Inside each contact of a meter socket, one small piece must carry a square M6 nut (10 mm across, 5 high), lead the meter's blade in, and keep a loose spring from sliding out. The contact is a channel 20 mm long. Above its floor, the datum, it is 12 mm wide inside, narrowing to 11 at a height of 11.5. Two contact leaves hang down the middle to 13.5, and the channel's top is at 28.5. The spring is 19 long and lies from 8.1 upwards. The blade, 19 wide, enters from above and stops at 9.2; a meter may arrive 3 mm off towards the guided end. The piece has to slide in from one end of the channel, together with the spring, and the M6 bolt comes up through the floor. The meter's base stops at 44. With four in each box, we use 240,000 a year.

Sliding in endwise under the leaves settles the shape: a strip with one short end and one tall one. It is 10 mm wide, which leaves about 0.5 mm a side at the top of the short end.

The leading tab is 11.5 mm high. It clears the leaves by 2 mm, yet covers the lowest 3.4 mm of the spring, so the spring can't leave at that end. The tall upright shuts the other end.

Both stand 10.3 mm from the middle, 0.3 mm outside the channel. The upright therefore leaves the blade 0.8 mm of play. Its top, from 27.5 to 32 mm, flares out by 2.5 mm and so catches a blade 3.3 mm off.

It is S355 steel, 1.5 mm thick, because it carries no current and the nut can be projection welded to it. The nut then can't turn and wedge the channel open. A progressive die forms it, and zinc plating follows the weld.

The model, in FreeCAD:

```python
"""Blade guide. Its foot carries the jaw's nut, its flared upright centres the meter's blade, and its tab shuts the spring in."""

import FreeCAD as App
import Part
from FreeCAD import Vector

PLAY = 0.3  # between pieces that slide or drop into each other
JAW_L = 20
JAW_HOLE = 6.4
GUIDE_W, GUIDE_T, GUIDE_R = 10, 1.5, 2.5
GUIDE_TAB, GUIDE_KNEE, GUIDE_H, GUIDE_FLARE = 11.5, 27.5, 32, 2.5
GUIDE_X = JAW_L / 2 + PLAY + GUIDE_T / 2
GUIDE_PATH = [(-GUIDE_X, GUIDE_TAB), (-GUIDE_X, GUIDE_T / 2), (GUIDE_X, GUIDE_T / 2), (GUIDE_X, GUIDE_KNEE), (GUIDE_X + GUIDE_FLARE, GUIDE_H)]


def bent(path, t, r, w):
    """Strip t thick and w wide along a centre line in XZ, with bends of inside radius r."""
    points = [Vector(x, 0, z) for x, z in path]
    normals = [Vector(a.z - b.z, 0, b.x - a.x).normalize() for a, b in zip(points, points[1:])]
    normals = [normals[0]] + normals + [normals[-1]]

    left, right, inside, outside = [], [], [], []
    for p, m, n in zip(points, normals, normals[1:]):
        mitre = (m + n) * (t / 2 / (1 + m.dot(n)))
        left.append(p + mitre)
        right.append(p - mitre)
        turn = m.x * n.z - m.z * n.x
        if abs(turn) > 1e-6:
            inside.append(p + mitre if turn > 0 else p - mitre)
            outside.append(p - mitre if turn > 0 else p + mitre)

    outline = left + right[::-1]
    section = Part.Face(Part.makePolygon(outline + outline[:1]))
    section.translate(Vector(0, -w / 2, 0))
    strip = section.extrude(Vector(0, w, 0))
    for corners, radius in ((inside, r), (outside, r + t)):
        edges = [e for e in strip.Edges if any((e.CenterOfMass - c).Length < 1e-3 for c in corners)]
        if edges:
            strip = strip.makeFillet(radius, edges)
    return strip


guide = bent(GUIDE_PATH, GUIDE_T, GUIDE_R, GUIDE_W)
guide = guide.cut(Part.makeCylinder(JAW_HOLE / 2, GUIDE_T + 2, Vector(0, 0, -1)))

result = guide
Part.show(result)
```
